Insulation is wanted for the rear of an optical head that tilts between two uprights, whose inner faces stand 62 mm either side of its middle. From the tilt axis, the head is 90 mm wide and 100 mm high and ends 109 mm back. Cables on its top reach 61.5 mm above the axis. A fibre runs down the left side, 52 mm out, and bends round behind at up to 130 mm. Two fastening pads, 2 mm thick, lie under the head, 70 mm back and 25 mm either side. An earth lead for any metal in the insulation ends on the left, 40 mm back and 52 mm up. The insulation must come off to the rear for service. Vacuum and sun; two a year.

The cables and the fibre set the size, not the head. Inside, the hood is 112 mm wide and reaches from 52 mm below the axis, on the pads, to 62 mm above it, just over the cables. Outside it is 57 mm from the middle, so it tilts 5 mm clear of each upright. It is open at the front, 27 mm behind the axis, and draws off to the rear. The back wall leans, from 135 mm at the top to 131 mm at the bottom, and stays behind the fibre.

I cut all five walls as one flat piece by laser, from glass cloth over metallised film, 1 mm thick. It folds at a 2 mm inner radius, and four laps, 10 mm wide, are sewn under the neighbouring walls. A 3 mm hole on the left takes the earthing eyelet.

The part in build123d (millimetres):

```python
"""Head hood. z = 0 is the inside of its top wall, 62 above the tilt axis; y runs to the rear from that axis."""

import math
from build123d import *

PLATE_T = 22  # top of the base plate
TILT_Z = 245
BLOCK_W = 54
YOKE_W, YOKE_D = 148, 60
BAR_T = 7
HEAD_W = 90
HEAD_H = 100
BAR_Z = (HEAD_H + BAR_T) / 2
CLOTH = 1
CLOTH_R = 2
WRAP_T = 2
WRAP_OFF = 1.5
PAD = (20, 15, 2)  # hook-and-loop tape
EYELET_D = 3
COVER_REAR = 365
WRAP_X = HEAD_W / 2 + WRAP_OFF - CLOTH_R
CRADLE_FLAPS = [((47, -15), (-47, -15), 6, [(94, 14), (0, 8)], ((0, 8), (94, 14), -14, [(95, 17), (45, 17), (0, 19)]))]
HOOD_TOP = 62
LAP_W, LAP_IN, SEAM_GAP, RELIEF = 10, 8, 0.05, 0.6
POD = dict(mouth=((0, 0, 0), (-1, 0, 0)), end=((51, 0, 0), (1, 0, 0)), front=((0, -YOKE_D / 2 - CLOTH, 0), (0, -1, 0)), shoulder=((0, -22, 29), (0, -4, 9)), top=((0, 0, BLOCK_W / 2 + PAD[2]), (0, 0, 1)),
           rear=((0, 37, 0), (1, 16, 0)), bottom=((0, 0, -38), (1, 0, -10)), chin=((0, -22, -38), (1, -12, -15)))
HOOD = dict(mouth=((0, 27, 0), (0, -1, 0)), top=((0, 0, HOOD_TOP), (0, 0, 1)), right=((56, 0, 0), (1, 0, 0)), left=((-56, 0, 0), (-1, 0, 0)), bottom=((0, 0, -HEAD_H / 2 - PAD[2]), (0, 0, -1)), rear=((0, 135, HOOD_TOP), (0, 30, -1)))
HOOD_PATTERN = ("top", "mouth", ("right", "mouth", ("bottom", "mouth", ["left"], "rear"), "rear"), ("rear", ["right"], ["bottom"], ["left"]), ("left", "rear", "bottom", "mouth"))
CROWN = (55, 147, 116)
COVER = dict(top=(CROWN, (0, 0, 1)), slope=(CROWN, (1, 0, 4)), front=(CROWN, (7, -100, 16)), left=((-162, 0, 0), (-11, 0, 5)), side=((212, 150, 0), (20, -1, 0)), ramp=((222, COVER_REAR, 140), (1, -28, 40)),
             foot=((0, 0, 0), (0, 0, -1)), rear=((0, COVER_REAR, 0), (0, 1, 0)))
COVER_FRONT_PATTERN = ("front", "foot", ["side"], ["slope"], ["top"], ["left"])
COVER_RAMP_PATTERN = ("ramp", "top", "slope", ["side"], "rear", ["left"])
RIGHT = (1, 0, 0)
LEFT = (-1, 0, 0)
BACK = (0, 1, 0)
CUT = Mode.SUBTRACT


def polygon(points):
    """A face with these corners, looking up whichever way they run."""
    area = sum(a[0] * b[1] - b[0] * a[1] for a, b in zip(points, [*points[1:], points[0]]))
    return Face(Wire.make_polygon(points if area > 0 else points[::-1]))


HEAD_AT = Pos(0, 0, TILT_Z)


def spot(place, point):
    """Where a point of a placed piece lies."""
    return tuple((place * Pos(*point)).position)


def fold_frames(parent, flap, t):
    """Where a flap's fold begins on its parent panel, the height of the fold's axis, and where the flap lies."""
    a, b, angle = flap[:3]
    start = parent * Pos(*a) * Rot(0, 0, math.degrees(math.atan2(b[1] - a[1], b[0] - a[0])))
    axis = t + CLOTH_R if angle > 0 else -CLOTH_R
    return start, axis, start * Pos(0, 0, axis) * Rot(angle, 0, 0) * Pos(0, 0, -axis)


def flap_outline(flap):
    return [(0, 0), (math.dist(flap[0], flap[1]), 0), *flap[3]]


def fold(parent, flaps, t):
    """Adds each flap with its fold, and the flaps that it carries."""
    for flap in flaps:
        start, axis, lying = fold_frames(parent, flap, t)
        long = math.dist(flap[0], flap[1])
        edge = start * (Plane.XZ * polygon([(0, 0), (long, 0), (long, t), (0, t)]))
        way = Axis(spot(start, (0, 0, axis)), Plane(start).x_dir * flap[2])
        revolve(edge, way, abs(flap[2]))
        extrude(lying * polygon(flap_outline(flap)), t)
        fold(lying, flap[4:], t)


def folded(panel, flaps, t=CLOTH, holes=()):
    """holes: each a place on the cloth, with z across it, and a diameter."""
    with BuildPart() as blanket:
        extrude(polygon(panel[0]), t)
        for opening in panel[1:]:
            extrude(polygon(opening), t, mode=CUT)
        fold(Pos(), flaps, t)
        for place, d in holes:
            with Locations(place):
                Cylinder(d / 2, 3 * WRAP_T, mode=CUT)
    return blanket.part


def face_plane(faces, name, out=0):
    """The inside of a blanket's face, or a plane so far out from it; its x lies level."""
    at, way = faces[name]
    return Plane(at, x_dir=(-way[1], way[0], 0) if way[0] or way[1] else RIGHT, z_dir=way).offset(out)


def tailor(faces, frame, edges, first=()):
    """The corners of the panel in frame, and its flaps. first: the line of the fold that it hangs on."""
    lines, angles = list(first), []
    for edge in edges:
        name, cut = (edge, True) if isinstance(edge, str) else (edge[0], False)
        other = Plane(frame.inverse() * face_plane(faces, name, -CLOTH - SEAM_GAP if isinstance(edge, list) else 0).location)
        angle = math.acos(other.z_dir.Z)
        back = SEAM_GAP if cut else CLOTH_R * math.tan(angle / 2)
        lines.append([value / math.sin(angle) for value in (other.z_dir.X, other.z_dir.Y, other.z_dir.dot(other.origin) - back * math.sin(angle))])
        angles.append(-math.degrees(angle))
    corners = [((c * e - b * g) / (a * e - b * d), (a * g - c * d) / (a * e - b * d)) for (a, b, c), (d, e, g) in zip(lines, lines[1:] + lines[:1])]
    flaps = []
    for k, (edge, angle) in enumerate(zip(edges, angles), len(first)):
        if isinstance(edge, str):
            continue
        a, b = Vector(*corners[k]), Vector(*corners[k - 1])
        along = lambda reach: tuple(a + (b - a).normalized() * reach)[:2]
        beyond = lambda start, end: tailor(faces, fold_frames(frame, (along(start), along(end), angle), CLOTH)[2], edge[1:], [(0, -1, 0)])
        if isinstance(edge, list):
            long = (b - a).length - 2 * LAP_IN
            flaps.append((along(LAP_IN), along(LAP_IN + long), angle, [(long - LAP_W, LAP_W), (LAP_W, LAP_W)]))
        else:
            outline = beyond(0, 1)[0]
            start, end = max(0, outline[-1][0]) + RELIEF, min((b - a).length, outline[0][0]) - RELIEF
            outline, further = beyond(start, end)
            flaps.append((along(start), along(end), angle, outline, *further))
    return corners, flaps


def pattern(faces, panels):
    """The first panel and the flaps of a sewn blanket, in the plane of its first face."""
    outline, flaps = tailor(faces, face_plane(faces, panels[0]).location, panels[1:])
    return [outline], flaps


def eyelet_holes(frame, *numbers):
    """The holes of these eyelets, in a blanket that lies in frame."""
    return [(frame.inverse() * EYELETS[k], EYELET_D) for k in numbers]


def each(frames, places):
    return [frame * place for frame in frames for place in places]


BARS = [HEAD_AT * Rot(0, a, 0) * Pos(0, 0, BAR_Z) for a in (0, 180)]
SKIRT_AT = Pos(0, 0, PLATE_T)
ON_SKIRT = Pos(0, 0, PLATE_T + CLOTH)
POD_AT = HEAD_AT * Pos(YOKE_W / 2, 0, 0)


def on_face(frame, faces, name, at, turn=0, out=CLOTH):
    """On the outside of a sewn blanket, at the place nearest to a point."""
    plane = face_plane(faces, name, out)
    return frame * plane.location * Pos(*tuple(plane.to_local_coords(Vector(*at)))[:2]) * Rot(0, 0, turn)


WRAP_OUT = WRAP_X + CLOTH_R + WRAP_T
HOOD_CLOTH = HEAD_AT * face_plane(HOOD, "top").location
COVER_CLOTHS = [ON_SKIRT * face_plane(COVER, name).location for name in ("top", "front", "ramp")]
CRADLE_CLOTHS = each(BARS, [Pos(0, 0, BAR_T / 2)])


def on_lap(frame, panels):
    """Outside the cover, over the middle of a panel's last lap."""
    lap = pattern(COVER, panels)[1][-1]
    return fold_frames(frame, lap, CLOTH)[2] * Pos(math.dist(*lap[:2]) / 2, LAP_W / 2, 2 * CLOTH + SEAM_GAP)


def on_cradle_flap(frame):
    return fold_frames(fold_frames(frame, CRADLE_FLAPS[0], CLOTH)[2], CRADLE_FLAPS[0][4], CLOTH)[2] * Pos(13, 8, CLOTH)


EYELETS = [on_face(POD_AT, POD, "chin", (15, -28, -34)), SKIRT_AT * Pos(46, 76) * Rot(180, 0, 90), on_face(ON_SKIRT, COVER, "front", (20, 128, 12), out=0) * Rot(180, 0, 0),
           on_face(HEAD_AT, HOOD, "left", (0, 40, 52), 180), *[on_cradle_flap(frame) for frame in CRADLE_CLOTHS], HEAD_AT * Plane((-WRAP_OUT, -39, 35), x_dir=BACK, z_dir=LEFT).location,
           on_lap(COVER_CLOTHS[1], COVER_FRONT_PATTERN), on_lap(COVER_CLOTHS[2], COVER_RAMP_PATTERN)]
HOOD_HOLES = eyelet_holes(HOOD_CLOTH, 3)

result = folded(*pattern(HOOD, HOOD_PATTERN), holes=HOOD_HOLES)
```
